Four places on the cleaning robot need a sealed 12 × 28 × 8 mm bearing held on a 6 mm plate with a 32 mm bore. One part should do for all; that makes 1,200 a year.

Zero is the plate's face on the bore's axis, positive away from the plate. Two sit singly at the track drives, with the bearing at -3 to 5 mm. Two face each other through one plate on the brush drive, bearings at -2.5 to 5.5 mm, with a 1 mm shim between them. For each bearing the plate has four M4 threads on a 41 mm circle.

The shaft turns and the outer ring stands still, but must be able to slide endwise. A 16 mm bush on the shaft passes out through the part, and a 22 mm hub begins at 9 mm. Worst load is 1.3 kN radial, from an overhung chain at peak. It gets wet.

A flanged ring turned from 6061 and drilled with four 4.5 mm holes suits all four places.

The spigot is 31.98 mm across and enters the plate by 2.5 mm. Two of them from opposite sides then leave 1 mm in a 6 mm plate, just the shim's room. The spigot takes the radial load, not the screws. Chamfers of 0.5 mm on its end and on the bore's mouth leave 1.5 mm to bear: 1,300 / (32 × 1.5) = 27 MPa, little for 6061.

The flange is 50 mm across and 5 mm thick. A 32 mm boss adds 2 mm so that the bearing is covered to its outer end. At the track drives the bearing's inner end stands 0.5 mm out of the spigot, within the plate's bore, and 7.5 mm of it is held.

The seat is 28.01 mm, a sliding fit, because the outer ring doesn't turn. At 8.2 mm deep it lets the bearing settle endwise instead of loading it. Beyond it a lip with a 24 mm opening keeps the bearing in and clears the 16 mm bush by 4 mm all round. The outer end is at 7 mm, 2 mm short of the hub.

The model, in FreeCAD:

```python
"""Bearing housing."""

import math

import FreeCAD as App
import Part
from FreeCAD import Vector

CLEAR = {3: 3.4, 4: 4.5, 5: 5.5, 6: 6.6, 8: 9}  # ISO 273 clearance holes
BEARING_D = 28
BEARING_W = 8
SLIP = 0.02
SEAT_D = BEARING_D + 0.01
EDGE, SMALL_EDGE = 0.5, 0.3  # lead-in chamfers
HOUSING_D, HOUSING_T, HOUSING_BOSS, HOUSING_L, HOUSING_PILOT, HOUSING_LIP, HOUSING_PCD = 50, 5, 32, 7, 2.5, 24, 41


def polar(radius, degrees):
    return radius * math.cos(math.radians(degrees)), radius * math.sin(math.radians(degrees))


def bolt_circle(start):
    return [polar(HOUSING_PCD / 2, start + 90 * k) for k in range(4)]


def stepped(*steps, edge=EDGE, start=0):
    """(radius, z) along the outside of a shaft of (diameter, length) steps, with its outer corners chamfered."""
    points, z = [], start
    for k, (d, length) in enumerate(steps):
        before, after = steps[k - 1][0] if k else 0, steps[k + 1][0] if k + 1 < len(steps) else 0
        low, high = (min(edge, (d - other) / 8) if d - other > 1 else 0 for other in (before, after))
        points += [(d / 2 - low, z), (d / 2, z + low)] if low > 0 else [(d / 2, z)]
        z += length
        points += [(d / 2, z - high), (d / 2 - high, z)] if high > 0 else [(d / 2, z)]
    return points


def bored(*steps, edge=EDGE, start=0):
    """(radius, z) along a through bore of (diameter, length) steps, with both mouths chamfered."""
    points, z = [], start
    for d, length in steps:
        points += [(d / 2, z), (d / 2, z + length)]
        z += length
    (r0, z0), (r1, z1) = points[0], points[-1]
    return [(r0 + edge, z0), (r0, z0 + edge), *points[1:-1], (r1, z1 - edge), (r1 + edge, z1)] if edge else points


def section(outside, inside):
    """Half section of a round piece, to revolve about Z."""
    points = [Vector(r, 0, z) for r, z in [*outside, *reversed(inside)]]
    return Part.Face(Part.makePolygon(points + [points[0]]))


def housing_profiles(pilot, seat):
    """Outside and inside of a flanged bearing housing; z = 0 is the face that bears."""
    outside = stepped((HOUSING_BOSS - SLIP, pilot), (HOUSING_D, HOUSING_T), (HOUSING_BOSS, HOUSING_L - HOUSING_T), start=-pilot)
    return outside, bored((SEAT_D, seat), (HOUSING_LIP, pilot + HOUSING_L - seat), start=-pilot, edge=SMALL_EDGE)


BEARING_HOUSING = housing_profiles(HOUSING_PILOT, BEARING_W + 0.2)
profiles = BEARING_HOUSING

housing = section(*profiles).revolve(Vector(0, 0, 0), Vector(0, 0, 1), 360)
holes = [
    Part.makeCylinder(CLEAR[4] / 2, HOUSING_PILOT + HOUSING_L, Vector(x, y, -HOUSING_PILOT))
    for x, y in bolt_circle(45)
]
housing = housing.cut(holes)

result = housing
Part.show(result)
```
